The part links crank and cylinder in a toy's air engine and also works the inlet valve. Datum: crank axis on the cylinder's axis; z up the cylinder, x to the tail, in mm.

- Crank pin: 3.0 across, at radius 3, between faces 4.6 apart. It passes the top toward the tail, at up to 3,500 rpm.
- Cylinder: 8.8 bore, closed at z = 20.7. Below z = 8.9 it widens so that spent air can pass the seal.
- Seal: a bought 6 × 1.5 O-ring, oiled with silicone. It should seal on the way down and may leak on the way up.
- Valve stem: 1.6 across, along x at z = 16.8, with its tip at x = -2.7. It must be pushed about 0.9 forward just after the top, then released.

Air pushes down with up to 17.6 N. Volume: 60,000 a year.

Making piston and rod one piece removes a wrist pin and lets the piston rock, which I use twice. Acetal slides well on the pin and is injection moulded, parted on its middle plane.

The ring sits 10.4 mm above the pin, so it travels from z = 13.4 to 7.4 and enters the wide part of the bore near the bottom. The rod leans up to 17° either way. I set the ring's groove 9° out of square, so that the ring stays within 9° on the way down and cocks to 26° on the way up, where it lets air out.

A nose on the crown leans forward with the rod after the top and pushes the stem. It ends about 0.5 mm below the cylinder's roof.

The groove's root is 5.7 mm across, so the ring floats and only its own size presses it on the wall. The eye has 0.25 mm of play. The rod sees about 3 MPa.

The part in CadQuery (millimetres):

```python
"""Engine piston. Piston and rod in one piece, seen from the side, with its eye at the origin. The nose on its crown knocks the inlet valve open as it passes the top."""

import cadquery as cq

PLAY = 0.25  # running clearance of a moulded bearing, on the diameter


CYLINDER_BORE = 8.8
RING_ROOT = 5.7  # the engine ring floats clear of its groove's root, and only its own size holds it on the wall
ROD_LENGTH = 10.4
CRANK_PIN = 3
RING_SLANT = 9  # on the way down the ring lies within 9 degrees of square and seals; on the way up it cocks to 26 and lets the air out
WEB_Y = 2.3
draft = 1.0

land, root = CYLINDER_BORE / 2 - 0.4, RING_ROOT / 2
nose = [(x, ROD_LENGTH + y) for x, y in ((-2.9, 1.6), (1.7, 1), (1.7, 5.6), (-0.6, 6.8), (-2.9, 4.6))]
outline = (
    cq.Sketch()
    .polygon(nose + nose[:1])
    .vertices(">>Y[-3]")
    .fillet(0.6)
    .reset()
    .vertices(">>Y[-1] or >>Y[-2]")
    .fillet(0.5)
    .reset()
)

eye = cq.Workplane("XY").circle((CRANK_PIN + 2.8) / 2).extrude(WEB_Y - 0.3, taper=draft)
rod = (
    cq.Workplane("XY")
    .polyline([(-1.7, 1.5), (1.7, 1.5), (1.4, ROD_LENGTH - 1.2), (-1.4, ROD_LENGTH - 1.2)])
    .close()
    .extrude(1.2, taper=draft)
)
knocker = cq.Workplane("XY").placeSketch(outline).extrude(1.4, taper=draft)

half = [(root, 0.9), (land, 0.9), (land, 1.3), (land - 0.6, 1.85), (0, 1.85)]
head = (
    cq.Workplane("XY")
    .polyline(half + [(r, -y) for r, y in reversed(half)])
    .close()
    .revolve(360, (0, 0, 0), (0, 1, 0))
    .rotate((0, 0, 0), (0, 0, 1), -RING_SLANT)
    .translate((0, ROD_LENGTH, 0))
)

piston = (
    eye.union(rod)
    .union(knocker)
    .mirror("XY", union=True)
    .union(head)
    .cut(cq.Workplane("XY").circle((CRANK_PIN + PLAY) / 2).extrude(3, both=True))
)

result = piston
```
